Design the third reduction gear of a micro servo, 300,000 a year. It spins freely on a fixed 0.6 mm steel pin. Heights are in mm from the top of the gear below it on that pin.

Its driver has 9 teeth, module 0.15, pressure angle 25°, shift +0.35, tip circle 1.725 mm, and spans −0.1 to 0.9. Its follower has 29 teeth of the same module and angle, shift −0.35, tip circle 4.605 mm, and spans 0.95 to 2.2. Both turn on one axis, 2.85 away. Each mesh reduces 29:9.

A fixed post closes the space above at 2.4, and the nearest wall is 2.5 from the pin's axis. At stall, 1.1 mN m arrives on this gear and it pushes its follower with 1.5 N. It turns at 1,900 rpm when unloaded. Use is indoors, with a little grease at assembly.

Two meshes share this pin, so wheel and pinion are one acetal moulding: 29 teeth below and 9 above, both of module 0.15. The wheel is 4.6 mm over its tips and 0.65 mm wide.

The pinion carries the harder load. Over the follower's 1.25 mm face, 1.5 N gives 1.5 / (1.25 × 0.15) = 8 MPa. Tooth form roughly triples that, to 24 MPa, which acetal bears. The pinion's teeth run from 0.8 to 2.3 mm above the datum and cover the whole follower.

A 3 mm collar, 0.1 mm high, stiffens the pinion's foot and keeps the follower's wheel off this one. The bore is 0.63 mm, which gives 0.03 mm of play and leaves 0.2 mm of acetal under the pinion's roots. Its flared mouth finds the pin at assembly.

The gate sits in a well 0.2 mm deep in the wheel's flat face, so its pip does not stand proud.

The part in build123d (millimetres):

```python
"""Gear 3. Its underside lies on z = 0, which is 0.05 above the top of the gear below it."""

import math
from build123d import *

MESHES = [(0.12, 9, 29), (0.15, 9, 29), (0.15, 9, 29), (0.15, 9, 29), (0.2, 8, 23)]
PRESSURE_ANGLE, SHIFT = 25, 0.35  # pinions are shifted outward, wheels inward
PINION_ADDENDUM, WHEEL_ADDENDUM, ROOT_CLEARANCE = 0.9, 1.2, 0.2  # in modules
BACKLASH = 0.02  # lets the centres close by all that the seats may stray, before the gears need float on their pins
GEARS = [(12.75, 0.6, 1.65), (13.6, 0.6, 1.7), (14.45, 0.65, 2.25), (15.35, 1.25, 3.7)]
COLLAR_D, COLLAR_H = 3, 0.1  # stiffens the pinions' feet, and keeps the wheels apart
END_PLAY = 0.05
TIP_GAP = 0.2
GEAR_MOUTH_D = 0.85
GEAR_MOUTH_DEPTH = 0.3
GATE_R = [1, 1.2, 1.3, 1.3, 1.6]  # pin gate under gears 1 to 4 and the output gear, between the thrust seat and the rim
GATE_WELL_D, GATE_WELL_DEPTH, GATE_PIP_D, GATE_PIP_H = 0.6, 0.2, 0.3, 0.1
Z_PINS = (11.5, 10)
PIN_D = 0.6
PIN_L = 8
PIN_PLAY = 0.03
UP = (Align.CENTER, Align.CENTER, Align.MIN)
DOWN = (Align.CENTER, Align.CENTER, Align.MAX)


def level(z):
    return Plane.XY.offset(z)


def polar(radius, degrees):
    return radius * math.cos(math.radians(degrees)), radius * math.sin(math.radians(degrees))


def teeth(module, count, shift, addendum, dedendum):
    """Outline of an involute spur gear with fully rounded roots and a tooth on +X."""
    alpha = math.radians(PRESSURE_ANGLE)
    pitch_r = module * count / 2
    base_r, tip_r, root_r = pitch_r * math.cos(alpha), pitch_r + module * (addendum + shift), pitch_r - module * (dedendum - shift)
    thickness = module * (math.pi / 2 + 2 * shift * math.tan(alpha)) - BACKLASH / 2

    def half_angle(r):
        roll = math.acos(min(1, base_r / r))
        return math.degrees(thickness / (2 * pitch_r) + math.tan(alpha) - alpha - math.tan(roll) + roll)

    half_gap = math.radians(180 / count - half_angle(base_r))
    foot_r = root_r * math.cos(half_gap) / (1 - math.sin(half_gap))
    start_r = max(foot_r, base_r)
    flank = [start_r + (tip_r - start_r) * part for part in (0, 0.15, 0.35, 0.65, 1)]
    with BuildSketch() as outline:
        with BuildLine():
            for k in range(count):
                at, following = 360 * k / count, 360 * (k + 1) / count
                for side in (-1, 1):
                    for stretch in (flank[:3], flank[2:]):
                        ThreePointArc(*[polar(r, at + side * half_angle(r)) for r in stretch])
                    if foot_r < base_r:
                        Line(polar(foot_r, at + side * half_angle(foot_r)), polar(base_r, at + side * half_angle(base_r)))
                Line(polar(tip_r, at - half_angle(tip_r)), polar(tip_r, at + half_angle(tip_r)))
                ThreePointArc(polar(foot_r, at + half_angle(foot_r)), polar(root_r, (at + following) / 2), polar(foot_r, following - half_angle(foot_r)))
        make_face()
    return outline.sketch


def pinion_teeth(mesh):
    module, count, _ = MESHES[mesh]
    return teeth(module, count, SHIFT, PINION_ADDENDUM, WHEEL_ADDENDUM + ROOT_CLEARANCE)


def wheel_teeth(mesh):
    module, _, count = MESHES[mesh]
    return teeth(module, count, -SHIFT, WHEEL_ADDENDUM, PINION_ADDENDUM + ROOT_CLEARANCE)


def gate_well(radius):
    """Cutter for the well that keeps the gate's pip under a wheel's face"""
    with BuildPart() as well:
        with Locations((radius, 0, 0)):
            Cone(GATE_WELL_D / 2, GATE_WELL_D / 2 - END_PLAY, GATE_WELL_DEPTH, align=UP)
        with Locations((radius, 0, GATE_WELL_DEPTH)):
            Cylinder(GATE_PIP_D / 2, GATE_PIP_H, align=DOWN, mode=Mode.SUBTRACT)
    return well.part


number = 3

z, face, height = GEARS[number - 1]
with BuildPart() as gear:
    extrude(wheel_teeth(number - 1), face)
    extrude(level(face) * pinion_teeth(number), height - face)
    Cylinder(COLLAR_D / 2, face + COLLAR_H, align=UP)
    Cylinder((PIN_D + PIN_PLAY) / 2, min(height, Z_PINS[1] + PIN_L + TIP_GAP - z), align=UP, mode=Mode.SUBTRACT)
    Cone(GEAR_MOUTH_D / 2, (PIN_D + PIN_PLAY) / 2, GEAR_MOUTH_DEPTH, align=UP, mode=Mode.SUBTRACT)
    add(gate_well(GATE_R[number - 1]), mode=Mode.SUBTRACT)

result = gear.part
```
